- Fixed, toothed ring of a material handler's slewing bearing. Heights run from the plane of the ball centres.
- Undercarriage face at +49 mm: 60 M20 bolts on 1,324 mm. Washers (37 mm) and heads stand 15.5 mm high on the other side, and must stay 4 mm short of the frame turning at -49 mm.
- Balls: 90 of 40 mm on a 1,240 mm circle, touching at 45 degrees with 0.04 mm play. The worst carries 62 kN and is squeezed 0.21 mm.
- Inner ring: 1,237 mm outside, turning.
- Seal foot at +38 mm, for a groove 4 mm wide and 7 mm deep.
- Pinion: module 12, 20 degrees, 86 kN tooth force, 0.4 mm backlash. Guard: 1,600 mm inside.
- Lifting: 350 kg on three M10 eye bolts in the +49 face.
- Outdoors, greased. 300 a year.

The ball load needs a deep hard track and the teeth a tough core, so I take 42CrMo4 as a rolled ring, turned, hobbed and then induction-hardened.

The ring is 82 mm high, which puts its free face at -33 mm. Spot faces 4 mm deep bring the bolt heads to -44.5 mm, 4.5 mm short of the frame. The bore of 1,243 mm leaves a 3 mm gap to the inner ring.

With 116 teeth and +0.5 shift, the roots lie 5 mm outside the spot faces; 115 would let them break through. The outside has no shoulder, so the hob runs out freely.

The raceway is two arcs of 21 mm radius with a grease channel between them, 9.5 mm from the bolt holes. Its hardening, 5.5 mm deep, leaves a 20 mm soft gap. That is ground back 0.46 mm at its middle, so that balls cross it unloaded. The lifting threads sit midway between bolt holes.

The model, in CadQuery:

```python
"""Outer ring."""

import cadquery as cq
import math

RING_H = 82
OFFSET = 16
TRACK_R = 620
RING_GAP = 3
EDGE = 1
HIGH = (RING_H + OFFSET) / 2  # from the balls to a ring's mounting face
LOW = RING_H - HIGH  # and to its free face
OUTER_R = TRACK_R + RING_GAP / 2
MODULE = 12
TEETH = 116
PRESSURE_ANGLE = 20
SHIFT, TIP_CUT = 0.5, 0.1  # in modules
BACKLASH = 0.4
ROOT_FILLET = 3
TOOTH_CHAMFER = 4
PITCH_R = MODULE * TEETH / 2
TIP_R = PITCH_R + (1 + SHIFT - TIP_CUT) * MODULE
ROOT_R = PITCH_R - (1.25 - SHIFT) * MODULE
HOLES = 60
HOLE_D, HOLE_SINK = 22, 24
OUTER_BOLT_R = 662
SPOT_D, SPOT_DEPTH = 40, 4  # the outer bolts' heads stay 4.5 clear of the turning frame
LIFT_HOLES, LIFT_START = 3, 111
OUTER_LIFT_TAP = dict(d=10, pitch=1.5, length=20, drilled=26, sink=11)  # depths
BALL_D = 40  # ISO 3290 G40, all of one gauge, picked to suit the measured raceways
ARC_R = 21
CONTACT_ANGLE = 45
BALL_PLAY = 0.04  # at each contact: 0.23 of axial play, 0.15 to 0.35 as built
ARC_SHIFT = (
    (ARC_R - BALL_D / 2 - BALL_PLAY) * math.cos(math.radians(CONTACT_ANGLE)),
    (ARC_R - BALL_D / 2 - BALL_PLAY) * math.sin(math.radians(CONTACT_ANGLE)),
)
CHANNEL_R, CHANNEL_DEPTH = 4, 1.5
TRACK_EDGE = 0.7
OUTER_GAP = dict(angle=0, width=20)
RELIEF_D, RELIEF_L = 41, 80  # a barrel along the track: 0.46 deep at the contacts, where the worst ball is squeezed 0.21
OUTER_CROWN = 1.6
SEAL_Z = LOW + 5
SEAL_GROOVE_W, SEAL_GROOVE_DEPTH, SEAL_GROOVE_R = 4, 7, 0.5


def relief_r(crown, along):
    return RELIEF_D / 2 - crown * (2 * along / RELIEF_L) ** 2


def pointed_arch():
    """Section of the room for the balls: four arcs."""
    section = cq.Sketch().push([(TRACK_R, 0)]).circle(BALL_D)
    for across, up in ((1, 1), (1, -1), (-1, 1), (-1, -1)):
        center = (TRACK_R + across * ARC_SHIFT[0], up * ARC_SHIFT[1])
        section = section.reset().push([center]).circle(ARC_R, mode="i")
    return section.reset()


def raceway():
    """The arch with its edges broken, and a grease channel in each ring."""
    return (
        pointed_arch()
        .push([(TRACK_R, 0)])
        .slot(BALL_D + 2 * CHANNEL_DEPTH - 2 * CHANNEL_R, 2 * CHANNEL_R)
        .reset()
        .push([(TRACK_R, -BALL_D / 2), (TRACK_R, BALL_D / 2)])
        .regularPolygon(RING_GAP / 2 + TRACK_EDGE, 4)
        .reset()
        .clean()
    )


def relief(crown):
    end = RELIEF_L / 2
    return (
        cq.Workplane("ZY", origin=(TRACK_R, 0, 0))
        .moveTo(relief_r(crown, -end), -end)
        .threePointArc((relief_r(crown, 0), 0), (relief_r(crown, end), end))
        .lineTo(0, end)
        .lineTo(0, -end)
        .close()
        .revolve(360, (0, 0, 0), (0, 1, 0))
    )


def tooth_gap():
    """One involute tooth gap, about +x."""
    alpha = math.radians(PRESSURE_ANGLE)
    width = MODULE * (math.pi / 2 - 2 * SHIFT * math.tan(alpha)) + BACKLASH
    flank = []
    for r in (ROOT_R, (ROOT_R + PITCH_R) / 2, PITCH_R, (PITCH_R + TIP_R) / 2, TIP_R + EDGE):
        roll = math.acos(PITCH_R * math.cos(alpha) / r)
        half = width / 2 / PITCH_R + (math.tan(roll) - roll) - (math.tan(alpha) - alpha)
        flank.append((r * math.cos(half), r * math.sin(half)))
    curve = cq.Edge.makeSpline([cq.Vector(x, y) for x, y in flank])

    # the root fillet touches the flank where its centre is one radius above the root
    root_x = flank[0][0]
    low, high = 0.0, 1.0
    for _ in range(40):
        along = (low + high) / 2
        touch, tangent = curve.positionAt(along), curve.tangentAt(along)
        if touch.x + ROOT_FILLET * tangent.y < root_x + ROOT_FILLET:
            low = along
        else:
            high = along
    center = touch + cq.Vector(tangent.y, -tangent.x) * ROOT_FILLET
    middle = center + cq.Vector(-1 - tangent.y, tangent.x).normalized() * ROOT_FILLET
    foot = cq.Vector(root_x, center.y)

    fillet = cq.Edge.makeThreePointArc(foot, middle, touch)
    side = curve.trim(curve.paramAt(along), curve.paramAt(1))
    tip = side.endPoint()
    return cq.Wire.assembleEdges(
        [
            cq.Edge.makeLine(cq.Vector(foot.x, -foot.y), foot),
            fillet,
            side,
            cq.Edge.makeLine(tip, cq.Vector(tip.x, -tip.y)),
            side.mirror("XZ"),
            fillet.mirror("XZ"),
        ]
    )


seal_groove = (
    cq.Sketch()
    .rect(2 * SEAL_GROOVE_DEPTH, SEAL_GROOVE_W)
    .vertices()
    .fillet(SEAL_GROOVE_R)
    .reset()
)
section = (
    cq.Sketch()
    .polygon(
        [
            (OUTER_R + EDGE, -LOW),
            (TIP_R - EDGE, -LOW),
            (TIP_R, -LOW + EDGE),
            (TIP_R, HIGH - TOOTH_CHAMFER),
            (TIP_R - TOOTH_CHAMFER, HIGH),
            (OUTER_R + EDGE, HIGH),
            (OUTER_R, HIGH - EDGE),
            (OUTER_R, -LOW + EDGE),
            (OUTER_R + EDGE, -LOW),
        ]
    )
    .face(raceway(), mode="s")
    .push([(OUTER_R, SEAL_Z)])
    .face(seal_groove, mode="s")
    .reset()
)
ring = cq.Workplane("XZ").placeSketch(section).revolve(360, (0, 0, 0), (0, 1, 0))
ring = ring.cut(relief(OUTER_CROWN).rotate((0, 0, 0), (0, 0, 1), OUTER_GAP["angle"]))

gap = tooth_gap()
gaps = (
    cq.Workplane("XY")
    .polarArray(0, 180 / TEETH, 360, TEETH)
    .eachpoint(lambda loc: gap.moved(loc), True)
    .extrude(RING_H, both=True, combine=False)
)
ring = ring.cut(gaps)

tap = OUTER_LIFT_TAP
ring = (
    ring.copyWorkplane(cq.Workplane("XY", origin=(0, 0, HIGH)))
    .polarArray(OUTER_BOLT_R, -90, 360, HOLES)
    .cskHole(HOLE_D, HOLE_SINK, 90, RING_H)
    .polarArray(OUTER_BOLT_R, LIFT_START, 360, LIFT_HOLES)
    .cskHole(tap["d"], tap["sink"], 90, tap["length"])
    .polarArray(OUTER_BOLT_R, LIFT_START, 360, LIFT_HOLES)
    .hole(tap["d"] - tap["pitch"], tap["drilled"])
    .copyWorkplane(cq.Workplane("XY", origin=(0, 0, -LOW)))
    .polarArray(OUTER_BOLT_R, -90, 360, HOLES)
    .circle(SPOT_D / 2)
    .cutBlind(SPOT_DEPTH)
)

result = ring
```
